- Gas nozzle of an air-cooled MIG torch for 350 A at 60% duty. It guides shielding gas round the contact tip and arc.
- Datum: the stop lip of the insulating bush that carries it, on the torch axis, toward the arc.
- Bush: M16 × 1 outside thread, 18.5 mm long from the lip; the lip is 18 mm across and keeps the nozzle off live metal.
- Inside it: a tip holder 10 mm across to 44.5 mm, then a contact tip 8 mm across that ends at 64.5 mm.
- It must come off by hand for cleaning, many times a shift, and reach into corners.
- Arc heat and spatter.
- 400 a year on new torches, besides spares.

Heat at the open end has to travel back along the wall, which calls for copper. The nozzle is turned from bar and nickel plated, so that spatter comes off more easily.

The length is 67.5 mm, which sets the contact tip back 3 mm from the mouth. A 15 mm bore leaves 2.5 mm round the tip holder and 3.5 mm round the tip for gas. It is also the core size of the M16 × 1 thread, so one bore serves both.

Round the thread the outside is 18 mm, level with the bush's lip, with 1 mm of wall over the thread. Next comes a grip band, 19.5 mm across and 14 mm long, for the fingers. A smooth band would slip in a glove when spatter or heat has tightened the thread, so this one has a straight knurl of 1 mm pitch over its whole length, 19.5 mm across the crests. Its grooves are 0.45 mm deep, which keeps them just clear of the taper. From there the outside tapers from 18.5 to 17.5 mm, which helps in corners and still leaves 1.25 mm of copper at the mouth.

CAD program (CadQuery, mm):

```python
"""Nozzle. z runs along the torch axis toward the arc; the bush's stop lip, the brief's datum, is at z = 17.5."""

import math
import cadquery as cq

EDGE_BREAK = 0.3  # chamfers on turned edges
TIP_COLLAR = 16
NOZZLE = 19
NOZZLE_BORE = 15
NOZZLE_END = 85
NOZZLE_KNURL = (39, 53)
KNURL_PITCH, KNURL_DEPTH = 1, 0.45  # straight 90 degree grooves; their bottoms stay above the waist and the taper
TIP_SEAT_END = 36
NOZZLE_THREAD = 16
NOZZLE_WAIST, NOZZLE_START = 18, TIP_COLLAR + 1.5  # the lip of its bush keeps the nozzle off the live tip holder

GAS_NOZZLE = [
    (NOZZLE_BORE / 2, NOZZLE_START),
    (NOZZLE_WAIST / 2 - EDGE_BREAK, NOZZLE_START),
    (NOZZLE_WAIST / 2, NOZZLE_START + EDGE_BREAK),
    (NOZZLE_WAIST / 2, NOZZLE_KNURL[0]),
    ((NOZZLE + 0.5) / 2, NOZZLE_KNURL[0]),
    ((NOZZLE + 0.5) / 2, NOZZLE_KNURL[1]),
    ((NOZZLE - 0.5) / 2, NOZZLE_KNURL[1]),
    ((NOZZLE - 1.5) / 2, NOZZLE_END),
    (NOZZLE_BORE / 2 + EDGE_BREAK, NOZZLE_END),
    (NOZZLE_BORE / 2, NOZZLE_END - EDGE_BREAK),
]
KNURL_COUNT = round(math.pi * (NOZZLE + 0.5) / KNURL_PITCH)

body = cq.Workplane("XZ").polyline(GAS_NOZZLE).close().revolve(360, (0, 0, 0), (0, 1, 0))

thread = (
    cq.Workplane("XY", origin=(0, 0, NOZZLE_START))
    .circle(NOZZLE_THREAD / 2)
    .extrude(TIP_SEAT_END + 2 - NOZZLE_START)
)

# Each groove of the knurl is a bevel along a line on the grip band, and runs out at both ends
knurl = (
    cq.Workplane("XY", origin=(0, 0, NOZZLE_KNURL[0] - 1))
    .polarArray((NOZZLE + 0.5) / 2, 0, 360, KNURL_COUNT)
    .polygon(4, 2 * KNURL_DEPTH)
    .extrude(NOZZLE_KNURL[1] - NOZZLE_KNURL[0] + 2)
)

result = body.cut(knurl).cut(thread)
```
